Resin insulators in a transformer are bolted at both ends, and each end needs a metal thread cast in. The insulators are 50 and 55 mm thick; the shortest is 80 mm long, and its two threads must stay well apart inside the resin. M10 bolts or studs reach in by 15 to 20 mm, depending on the packing under the busbars. The thread's mouth lies flush with the end face. It must neither turn when a bolt is tightened nor pull out under 2 kN, and no resin may run into it from behind. A year's production takes 4,800.

Resin grips shapes, not smooth metal, so this part starts as 17 hexagon bar. The six flats stop it turning and cost no machining. A neck, 14 across and 8 long, is turned at mid-length. Its shoulder of 96 mm² holds against pull-out: 2,000 / 96 = 21 MPa on the resin. The wall left outside the M10 thread at the neck is 2.

The thread is 23 deep, so the longest bolt at 20 never reaches its end. The core hole goes to 26, and its drill point still leaves the back closed against resin.

That makes the length 30. Two of them leave 20 of resin between them in an 80 insulator. Free-cutting brass suits 4,800 turned and tapped pieces a year, and it does not rust in the thread.

The model, in build123d:

```python
"""Insert."""

from build123d import *

TAP_DRILL = {4: 3.3, 6: 5, 8: 6.8, 10: 8.5}
DRILL_POINT = 0.3  # of the diameter, at 118 degrees
INSERT_AF, INSERT_L, INSERT_THREAD, INSERT_DRILL = 17, 30, 23, 26  # deep enough for a bar's bolt without a packing washer
INSERT_NECK_D, INSERT_NECK_L = 14, 8
BASE = (Align.CENTER, Align.CENTER, Align.MIN)


def tube(radii, length):
    with BuildPart() as part:
        Cylinder(radii[1], length, align=BASE)
        Hole(radii[0])
    return part.part


def tapped_hole(d, thread, depth):
    """The room of a blind metric thread from z = 0 upward, with its core hole and the drill's point."""
    core = TAP_DRILL[d] / 2
    with BuildPart() as part:
        with BuildSketch(Plane.XZ):
            Polygon((0, 0), (d / 2, 0), (d / 2, thread), (core, thread), (core, depth), (0, depth + DRILL_POINT * TAP_DRILL[d]), align=None)
        revolve(axis=Axis.Z)
    return part.part


def insert_blank():
    with BuildPart() as part:
        with BuildSketch():
            RegularPolygon(INSERT_AF / 2, 6, major_radius=False)
        extrude(amount=INSERT_L)
        with Locations((0, 0, (INSERT_L - INSERT_NECK_L) / 2)):
            add(tube((INSERT_NECK_D / 2, INSERT_AF), INSERT_NECK_L), mode=Mode.SUBTRACT)
    return part.part


with BuildPart() as part:
    add(insert_blank())
    add(tapped_hole(10, INSERT_THREAD, INSERT_DRILL), mode=Mode.SUBTRACT)

result = part.part
```
